- Holds the lower end of the strut that props up a tilting vise's body.
- Datum: the cradle's flat rear face, and the roll axis square to it.
- Strut pin: level, 8 mm in diameter, 32 mm off the face and 59 mm below the roll axis.
- Strut eye: 16 mm across and 10 mm thick. The rod is a full 16 mm round from 16 mm beyond the pin.
- The strut swings from 3° below square to the face up to 107°, leaning back over it.
- Room on the face: below a notch whose floor is 42 mm under the roll axis, and inside a 77 mm radius about that axis. Beyond it a fixed wall passes as the cradle rolls. The iron may be tapped.
- Load: 2.5 kN along the strut when square to the face, 1.3 kN when upright; push or pull.
- 1,500 a year, in coolant and chips.

The wide swing asks for a fork open on both sides, so I mill it from C45 bar and ream the pin hole. The cheeks are 6.9 mm thick with a 10.2 mm gap. The pin bears on them at 2,500 / (2 × 6.9 × 8) = 23 MPa. The cheeks are only 22 mm across, rounded about the pin, so the thick part of the rod passes outside them even at 107°. The gap ends 13.5 mm from the pin toward the face, clear of the eye, and the rest is solid.

The foot is 52 × 22 × 10 mm. Its lower corners lie √(26² + 70²) = 74.7 mm from the roll axis, inside the 77 mm limit, and its top edge is 6 mm below the notch.

Two M6 screws, 38 mm apart, leave room for their heads beside the cheeks. With the strut upright, 1.3 kN at 32 mm tips the foot about its edge, 11 mm away, which loads each screw with about 1.9 kN.

CAD program (OpenSCAD, mm):

```openscad
// Anchor. The origin is the middle of the strut pin; x runs along the pin and z points straight out of the cradle's rear face.

$fn = 96;

REAR = 72;
PIN_D = 8;
FORK_X = 12;
FORK_R = 11;
FORK_GAP = 10.2;
FORK_ROOT = 13.5;
CLEVIS_T = 10;
ANCHOR_Y = 104;
ANCHOR_X = 26;
ANCHOR_SCREW_X = 19;
SIDES = [-1, 1];
eps = 0.01;

// Two cheeks about a pin along x, on a foot whose sole lies reach below the pin.
module fork(reach) {
    difference() {
        rotate([90, 0, 90])
            linear_extrude(height = 2 * FORK_X, center = true)
                difference() {
                    union() {
                        circle(r = FORK_R);
                        translate([-FORK_R, -reach])
                            square([2 * FORK_R, reach]);
                    }
                    circle(d = PIN_D);
                }

        // gap
        translate([-FORK_GAP / 2, -FORK_R - eps, -FORK_ROOT])
            cube([FORK_GAP, 2 * (FORK_R + eps), FORK_ROOT + FORK_R + eps]);
    }
}

module foot(reach) {
    translate([0, 0, -reach])
        difference() {
            translate([-ANCHOR_X, -FORK_R, 0])
                cube([2 * ANCHOR_X, 2 * FORK_R, CLEVIS_T]);
            for (s = SIDES)
                translate([s * ANCHOR_SCREW_X, 0, -eps])
                    cylinder(d = 6.6, h = CLEVIS_T + 2 * eps);
        }
}

reach = ANCHOR_Y - REAR;

union() {
    fork(reach);
    foot(reach);
}
```
